Design the propeller for a small survey robot. It runs in a duct of 84 mm bore and must push both ahead and astern.

It mounts on a flooded motor whose rotating bell is 43 mm in diameter. The bell's rear face is the datum. It has two M3 threads, 5 mm deep, 9.5 mm either side of the axis, and two 5 mm holes, 14 mm from the axis and square to the screws, which must stay open to flush silt from the motor. Behind the datum the duct is straight for 29 mm, then narrows; the next obstacle on the axis is 65 mm away. Ahead of the datum, the bell is free all round for 15 mm.

Motor: 0.4 N m rated, 0.8 N m peak, 3,500 rpm. Thrust: up to 40 N. Sea water with weed and sand. 30 a year, without moulds.

Twisted blades at 30 a year, without a mould, call for printing. PA12 doesn't corrode.

Three blades reach a radius of 40.5 mm, 1.5 mm from the duct, so that sand passes. The pitch is 70 mm: 4.1 m/s at 3,500 rpm. Their section is a lens, the same from both sides, so they work alike ahead and astern. It thins from about 4.3 mm at the hub to just over 2 mm at the tip. A third of the thrust, 13 N, some 11 mm outside the hub, gives 3 MPa over a section of 47 mm³.

A 12 mm skirt with 0.2 mm of play centres the propeller on the bell. Its wall is 1.8 mm, so the hub blocks little more of the duct than the bell does. Behind the blades the hub tapers and ends at 42 mm. Two M3 screws sit in pockets, and two 5 mm holes carry on the motor's flushing holes.

The part in CadQuery (millimetres):

```python
"""Propeller."""

import math
import cadquery as cq

SIDES = (-1, 1)
CLEAR = {3: 3.4, 4: 4.5, 5: 5.5}  # ISO 273 medium
FLUSH_D, FLUSH_R = 5, 14  # the propeller's own pressure flushes silt out of the bell
BELL_R = 21.5
PROP_R, PROP_PITCH, PROP_BLADES, PROP_AT = 40.5, 70, 3, 10  # 1.5 tip clearance
PROP_HUB_R, PROP_SKIRT, PROP_HUB_L, PROP_BOLT_R, PROP_SEAT = 23.5, 12, 42, 9.5, 8
BLADE_EDGE = 1
BLADE_ROWS = [(17, 30, 5), (26, 35, 4), (33, 36, 3), (42, 30, 2.2)]  # radius, chord, thickness

PROP_SCREWS = [(s * PROP_BOLT_R, 0) for s in SIDES]

sections = []
for r, chord, t in BLADE_ROWS:
    angle = math.atan(PROP_PITCH / (2 * math.pi * r))
    plane = cq.Plane((PROP_AT, 0, r), (math.sin(angle), math.cos(angle), 0), (0, 0, 1))
    sections.append(
        cq.Workplane(plane)  # a lens, alike ahead and astern
        .moveTo(chord / 2, BLADE_EDGE / 2)
        .threePointArc((0, t / 2), (-chord / 2, BLADE_EDGE / 2))
        .lineTo(-chord / 2, -BLADE_EDGE / 2)
        .threePointArc((0, -t / 2), (chord / 2, -BLADE_EDGE / 2))
        .close()
        .val()
    )
blade = cq.Workplane(obj=cq.Solid.makeLoft(sections)).intersect(
    cq.Workplane("YZ").circle(PROP_R).extrude(2 * PROP_HUB_L, both=True)  # tips trimmed to the duct
)

propeller = (
    cq.Workplane("XY")
    .moveTo(PROP_HUB_L, 3)
    .lineTo(PROP_HUB_L, 0)
    .lineTo(-PROP_SKIRT, 0)
    .lineTo(-PROP_SKIRT, PROP_HUB_R)
    .lineTo(PROP_AT + 2, PROP_HUB_R)
    .tangentArcPoint((PROP_HUB_L, 3), relative=False)
    .close()
    .revolve(360, (0, 0, 0), (1, 0, 0))
)
for k in range(PROP_BLADES):
    propeller = propeller.union(blade.rotate((0, 0, 0), (1, 0, 0), 360 * k / PROP_BLADES + 30))

# the skirt fits over the rotor's bell
propeller = propeller.cut(cq.Workplane("YZ").circle(BELL_R + 0.2).extrude(-PROP_SKIRT))

aft = cq.Workplane("YZ", origin=(PROP_HUB_L, 0, 0))
propeller = (
    propeller.copyWorkplane(aft)
    .pushPoints(PROP_SCREWS)
    .cboreHole(CLEAR[3], 2 * 3.2, PROP_HUB_L - PROP_SEAT)
    .copyWorkplane(aft)
    .pushPoints([(0, s * FLUSH_R) for s in SIDES])
    .hole(FLUSH_D, PROP_HUB_L)
)

result = propeller
```
